A robot car's electronics bay is open on its right side. This part closes it, and comes off for service.

Datum: the bay's rear edge (x = 0, forwards) and the floor plate's top (z = 0).
- Two horizontal rails lie behind it, their outer faces flush. They offer M4 threads at x = 10 and 291, z = 10 and 121.
- The floor plate is 5 mm thick and ends 0.3 mm inside the rails' faces. Its edge should be partly covered.
- The deck's underside is at z = 131. Its edge runs 2 mm outside the rails' faces to x = 311, then turns inwards at 45°. The cover follows it round that corner for about 30 mm lengthwise.
- Boards inside give off heat, so air must pass through.
- Knocks from hands and bags; dry, dusty rooms and paving.
- 200 a year.

A flat cover with one corner suits laser-cut sheet and a single fold; 200 a year would not repay a press tool. I use 2 mm 5052, which bends round a 2 mm inside radius without cracking and brings the outer face level with the deck's edge.

The sheet runs from 3 mm below the floor's top to 0.5 mm under the deck, so it hides most of the floor's edge and never jams against the deck. At the front it folds inwards 45° and runs on 30 mm lengthwise. The fold follows the deck and stiffens the edge that has no rail behind it.

Four 4.5 mm holes meet the rail threads. Between the rails, four chevron openings at 58 mm pitch give about 54 cm² for air. Some 28 mm of sheet, measured lengthwise, stays between them, so the panel remains stiff against knocks.

The model, in build123d:

```python
"""Right panel, placed as on the car: x forwards, y left from the car's middle, z up.

The brief's datum, the bay's rear edge and the floor plate's top, lies at x = -195, z = 128; the rails' outer faces are at y = -171.
"""

from build123d import *

CLEAR = {2.5: 2.9, 3: 3.4, 4: 4.5, 5: 5.5, 6: 6.6}
PROFILE = 20
FLOOR_Z = 128
DECK_Z = 262
DECK_T = 3
RAIL_TOP = DECK_Z - DECK_T
RAIL_Z = RAIL_TOP - PROFILE / 2
BODY_HALF = 173
SHEET, BEND_R = 2, 2
BAY_REAR = -195
BAY_FRONT = 116
PANEL_LOW, PANEL_TOP, PANEL_FOLD = 125, RAIL_TOP - 0.5, 30
PANEL_LINE = [(BAY_REAR, BODY_HALF - SHEET / 2), (BAY_FRONT - 0.5, BODY_HALF - SHEET / 2), (BAY_FRONT - 0.5 + PANEL_FOLD, BODY_HALF - SHEET / 2 - PANEL_FOLD)]
PANEL_SCREWS = [(x, z) for x in (-185, 96) for z in (FLOOR_Z + PROFILE / 2, RAIL_Z)]
CHEVRON, CHEVRON_Z, CHEVRON_PITCH, CHEVRONS = (-172.5, 30, 17.5, 19, 23), 194.5, 58, 4
Y = Vector(0, 1, 0)
Z = Vector(0, 0, 1)


def shape(points, radius=0, plane=Plane.XY):
    """A polygon with rounded corners."""
    with BuildSketch(plane) as sketch:
        with BuildLine():
            Polyline(*points, close=True)
        make_face()
        if radius:
            fillet(sketch.vertices(), radius)
    return sketch.sketch


def about_x(half):
    return half + [(x, -y) for x, y in reversed(half) if y]


def arrow(tail, shaft, point, notch, half):
    return about_x([(tail + notch, 0), (tail, half), (tail + shaft, half), (tail + shaft + point, 0)])


def bent(line, plane=Plane.XY, t=SHEET, r=BEND_R):
    """The section of a bent sheet whose middle follows the line."""
    with BuildSketch(plane) as sketch:
        with BuildLine():
            FilletPolyline(*line, radius=r + t / 2)
        trace(line_width=t)
    return sketch.sketch


def holes(d, points, plane=Plane.XY, depth=None):
    with Locations(plane), Locations(*points):
        Hole(d / 2, depth)


def chevrons():
    return [[(x + k * CHEVRON_PITCH, CHEVRON_Z + z) for x, z in arrow(*CHEVRON)] for k in range(CHEVRONS)]


side = -1

with BuildPart() as part:
    extrude(bent(PANEL_LINE, Plane.XY.offset(PANEL_LOW)), PANEL_TOP - PANEL_LOW, dir=Z)
    for outline in chevrons():
        extrude(shape(outline, plane=Plane.XZ), BODY_HALF + 1, dir=Y, mode=Mode.SUBTRACT)
    holes(CLEAR[4], PANEL_SCREWS, Plane.XZ.offset(-BODY_HALF))
    if side < 0:
        mirror(about=Plane.XZ, mode=Mode.REPLACE)

result = part.part
```
